A navigation lidar of 0.62 kg stands on a post of 30 mm square steel tube above a robot's electronics rack, and each end of that post needs a foot. Both the rack and the lidar offer four M5 threads in a square, 24 mm from the post's axis each way; the lidar's underside is 80 mm round, and its 5 mm cable comes down the middle of the tube. Somebody may lean on the lidar with 100 N, 358 mm above the rack. With one at each end, 600 are needed a year, for a dry space under a cover.

Both ends have the same hole pattern, so one plate serves for both: a 64 mm square of 4 mm mild steel, laser cut, welded to the tube and powder coated with it.

The size follows from the screws. At 24 mm from the axis, an M5 head of 8.5 mm stays about 10 mm off the tube's corner, which leaves room for the weld and the key. The plate's corners are rounded to 12 mm, and at least 3.5 mm of plate remains round each hole.

A lean of 100 N gives 36 N·m at the foot, or 36 / 0.048 = 750 N on a pair of screws. Their lever to the tube is 9 mm, so the plate bends with 6.7 N·m; over 64 × 4² / 6 = 171 mm³ that is about 39 MPa.

A 16 mm hole in the middle passes the cable. The screw holes are 5.5 mm.

The model, in CadQuery:

```python
"""Mast plate. The same at the foot and under the lidar."""

import cadquery as cq

CLEAR = {3: 3.4, 4: 4.5, 5: 5.5, 6: 6.6, 8: 9}  # clearance holes, ISO 273 medium
MAST_FOOT = 24
MAST_T = 4

result = (
    cq.Workplane("XY")
    .rect(2 * MAST_FOOT + 16, 2 * MAST_FOOT + 16)
    .extrude(MAST_T)
    .edges("|Z")
    .fillet(12)
    .cut(cq.Workplane("XY").circle(16 / 2).extrude(MAST_T))
    .cut(
        cq.Workplane("XY")
        .rarray(2 * MAST_FOOT, 2 * MAST_FOOT, 2, 2)
        .circle(CLEAR[5] / 2)
        .extrude(MAST_T)
    )
)
```
